Two hoops span the cabin of a small shuttle, one at each side of its doorway, and carry the roof frame and the sliding door's gear; 40 a year. Heights are from the road, widths from the centreline. Each hoop stands on foot plates at 665 either side, their tops at 248. A level pad for the door gear, 148 to 298 out on the door side, has to sit against its underside at 2,010. The two hoops share 65 kg of door and drive, of which 46 kg hang up to 700 out. On the wall side, a liner is held to the post's inner face by 4.8 mm tapping screws at 330, 700 and 1,040. The body shell leaves a half width of 690 at a height of 1,150, 625 at 1,520 and 550 at 1,780; 300 out, the roof leaves a height of 2,065.

The hoop has to follow a shell that leans in, yet stay level over the door gear. Square tube of S235, 40 × 40 × 2, gives flat faces for pads and liners and welds readily to them.

The posts rise plumb at 665 to a height of 1,150, lean in to 600 at 1,520, and then run toward 428 under the roof, where the crown lies at 2,030 on its centreline. All six bends lie in one plane and have one radius, 170 mm, so one bending tool makes them. At the crown that radius leaves the tube straight out to 306, just past the pad's end at 298.

Half the door gear weighs 320 N. As a straight beam the tube bears 320 × 1,330 / 4 / 3,470 = 31 MPa; the leaves' overhang adds at most 226 × 480 / 3,470 = 31. Three 3.8 mm pilot holes in one post take the liner's screws.

The part in CadQuery (millimetres):

```python
"""Door hoop."""

import cadquery as cq

SKIRT_Z = 120
RAIL = (50, 100, 4, 1)  # box sections: wide, high, wall, corner
RAIL_TOP = SKIRT_Z + RAIL[1]
SILL_X = 665
FLOOR = 20
FLOOR_Z = RAIL_TOP + FLOOR
PILLAR = (40, 40, 2, 4)
HOOP_Z = 2030
HOOP_BEND = 170
FOOT = 8
HOOP = [(SILL_X, FLOOR_Z + FOOT), (SILL_X, 1150), (600, 1520), (428, HOOP_Z)]


def both(corners):
    """Half an outline, completed by its mirror image."""
    return [*corners, *((-c[0], *c[1:]) for c in reversed(corners))]


def bent(section, corners, radius):
    """Tube bent in the plane XZ."""
    wide, high, wall, corner = section
    points = [cq.Vector(x, 0, z) for x, z in corners]
    path = cq.Wire.makePolygon(points).fillet(radius)
    start = cq.Workplane("XY", origin=points[0].toTuple())
    outer = cq.Sketch().rect(high, wide).vertices().fillet(corner)
    inner = cq.Sketch().rect(high - 2 * wall, wide - 2 * wall).vertices().fillet(corner - wall)
    bore = start.placeSketch(inner).sweep(path)
    return start.placeSketch(outer).sweep(path).cut(bore)


PILOT = 3.5
WALL_X = PILLAR[0] / 2 - SILL_X
WALL_SCREWS = (330, 700, 1040)

hoop_bores = (
    cq.Workplane("YZ", origin=(WALL_X, 0, 0))
    .pushPoints([(0, z) for z in WALL_SCREWS])
    .circle((PILOT + 0.3) / 2)
    .extrude(-(PILLAR[2] + 1))
)

hoop = bent(PILLAR, both(HOOP), HOOP_BEND).cut(hoop_bores)

result = hoop
```
